- Core of the screw that spreads sand along a trough; a wound wire flight is welded to it from 30 to 750 mm.
- Datum: the outer face of the motor-side end plate. The far plate's outer face is at 775.4 mm; both plates are 12.7 thick.
- Bearings: 19.05 × 25.4 × 3.97 mm, one flush with each outer face, pressed onto the shaft. Lip seals for 19.05 mm run 8.7 to 11.9 mm in from each end.
- Gear motor: shaft 10 mm, reaching 24 mm in from the datum, with a flat 4.3 mm from its axis between 6 and 24 mm.
- Torque 4 N m, 10 at peak, at 60 rpm.
- The flight has 2 mm of room to the trough, which is open above.
- Damp, abrasive sand. About 40 a year.

The bearings' bore suits bar that can be bought ground, at 19.06 mm. Such bar takes bearings and seals as it comes, so at 40 a year the shaft is sawn to 775.4 mm and never turned along its length. Stainless 304 does not rust in damp sand and welds well to the flight. It is soft, though: about 200 HB, where lip seals in grit ask for 45 HRC or more. The lips rub at only 0.06 m/s, but sand will in time groove the bar under them, so the shaft is checked there whenever the seals are changed, and renewed if a fingernail catches.

The motor's shaft goes into the bar itself: a reamed 10 mm hole, 26 deep, leaves a 4.5 mm wall and needs no coupling. An M5 set screw at 17 mm presses on the flat. It lies 4.3 mm inside the end plate, where a key reaches it from above.

Strength is ample: 10 N m gives 8 MPa in the hollow end. With its flight the shaft weighs about 2.2 kg and sags 0.1 mm between bearings, well inside the 2 mm of room. Each end has a 0.5 mm lead-in for bearing and seal.

CAD program (build123d, mm):

```python
"""Auger shaft."""

import math
from collections import namedtuple
from build123d import *

LEAD_IN = 0.8
RAMP, RAMP_ANGLE = 2, 30  # the mouth of a bore that an O-ring is pushed into, a side; 20 degrees in ISO 3601-2
SHAFT_GRIP = 0.01
FACE_GROOVE = {1.8: (2.4, 1.35), 2.5: (3.2, 1.9)}  # width and depth by an O-ring's cord: squeezed 25 %, the groove filled to 80 %
PITCH = {3: 0.5, 4: 0.7, 5: 0.8, 6: 1, 8: 1.25, 10: 1.5, 12: 1.75, 16: 2, 24: 3}
DRILL_POINT = 140
UP = (0, 0, 1)
LEFT = (0, -1, 0)


def corners(points):
    """Each corner (u, v[, size]) as the points that it is cut to: a size above 0 rounds it, one below 0 chamfers it."""
    out = []
    for before, here, after in zip(points[-1:] + points[:-1], points, points[1:] + points[:1]):
        p, size = Vector(*here[:2]), here[2] if len(here) > 2 else 0
        a, b = (Vector(*before[:2]) - p).normalized(), (Vector(*after[:2]) - p).normalized()
        half = math.radians(a.get_angle(b)) / 2
        if size > 0:
            leg = size / math.tan(half)
            out.append([p + a * leg, p + (a + b).normalized() * (size / math.sin(half) - size), p + b * leg])
        else:
            out.append([p - a * size, p - b * size] if size else [p])
    return out


def outline(points):
    cut, edges = corners(list(points)), []
    for here, after in zip(cut, cut[1:] + cut[:1]):
        if len(here) > 1:
            edges.append(Edge.make_three_point_arc(*here) if len(here) == 3 else Edge.make_line(*here))
        if (after[0] - here[-1]).length > 1e-6:
            edges.append(Edge.make_line(here[-1], after[0]))
    return Wire(edges)


def sketch(points, plane=Plane.XY):
    area = sum(a[0] * b[1] - a[1] * b[0] for a, b in zip(points, [*points[1:], points[0]]))
    return plane * Face(outline(points if area > 0 else points[::-1]))


def oblong(u0, u1, v0, v1, r=0):
    return [(u0, v0, r), (u1, v0, r), (u1, v1, r), (u0, v1, r)]


def turned(profile):
    """A section (r, z) revolved about z."""
    return Solid.revolve(sketch(profile, Plane.XZ), 360, Axis.Z)


def ring(bore, d, z0, z1, chamfer=0):
    return [(bore / 2, z0, -chamfer * bool(bore)), (d / 2, z0, -chamfer), (d / 2, z1, -chamfer), (bore / 2, z1, -chamfer * bool(bore))]


Holes = namedtuple("Holes", "name at into d depth kind pitch", defaults=[None])


def pitch_of(row):
    return row.pitch or PITCH[row.d]


def tap_drill(row):
    return round(row.d - pitch_of(row) + 0.01, 1)


def drill_depth(row):
    return row.depth + 4 * pitch_of(row) if row.kind == "tap" else row.depth


def hole_section(row):
    r, cone = row.d / 2, math.tan(math.radians(90 - DRILL_POINT / 2))
    if row.kind == "groove":
        (wide, deep), middle = FACE_GROOVE[row.depth], r + row.depth / 2
        return oblong(middle - wide / 2, middle + wide / 2, 0, deep)
    if row.kind == "tap":
        core, deep = tap_drill(row) / 2, drill_depth(row)
        return [(0, 0), (r, 0), (r, row.depth), (core, row.depth), (core, deep), (0, deep + core * cone)]
    mouth = {"fit": [(r + LEAD_IN, 0), (r, LEAD_IN)], "sealed fit": [(r + RAMP, 0), (r, RAMP / math.tan(math.radians(RAMP_ANGLE)))]}.get(row.kind, [(r, 0)])
    return [(0, 0), *mouth, (r, row.depth), (0, row.depth + r * cone * (row.kind in ("blind", "dowel")))]


def drill(rows):
    """Cuts each row of holes from the piece that is being built."""
    tools = [(row, turned(hole_section(row))) for row in rows]
    cut(*(tool.moved(Plane(p, z_dir=row.into).location) for row, tool in tools for p in row.at))


def cut(*solids):
    add(list(solids), mode=Mode.SUBTRACT)


PLATE_THICK = 12.7
AUGER_D = 19.05
TROUGH_END = 375
TROUGH_OUT = TROUGH_END + PLATE_THICK
SET_SCREW_Z = 17
MOTOR_SHAFT_D = 10
MOTOR_SHAFT_LONG = 24
AUGER_HOLES = [Holes("Motor shaft", [(0, 0, 0)], UP, MOTOR_SHAFT_D, MOTOR_SHAFT_LONG + 2, "dowel"), Holes("Set screw", [(0, AUGER_D / 2, SET_SCREW_Z)], LEFT, 5, AUGER_D / 2 - 4, "tap through")]
AUGER_LONG, AUGER_BAR = 2 * TROUGH_OUT, AUGER_D + SHAFT_GRIP  # bar ground to k6, which takes the bearings as it is
AUGER_PROFILE = ring(0, AUGER_BAR, 0, AUGER_LONG, 0.5)
profile = AUGER_PROFILE
rows = AUGER_HOLES

with BuildPart() as piece:
    revolve(sketch(profile, Plane.XZ), Axis.Z)
    if rows:
        drill(rows)

result = piece.part
```
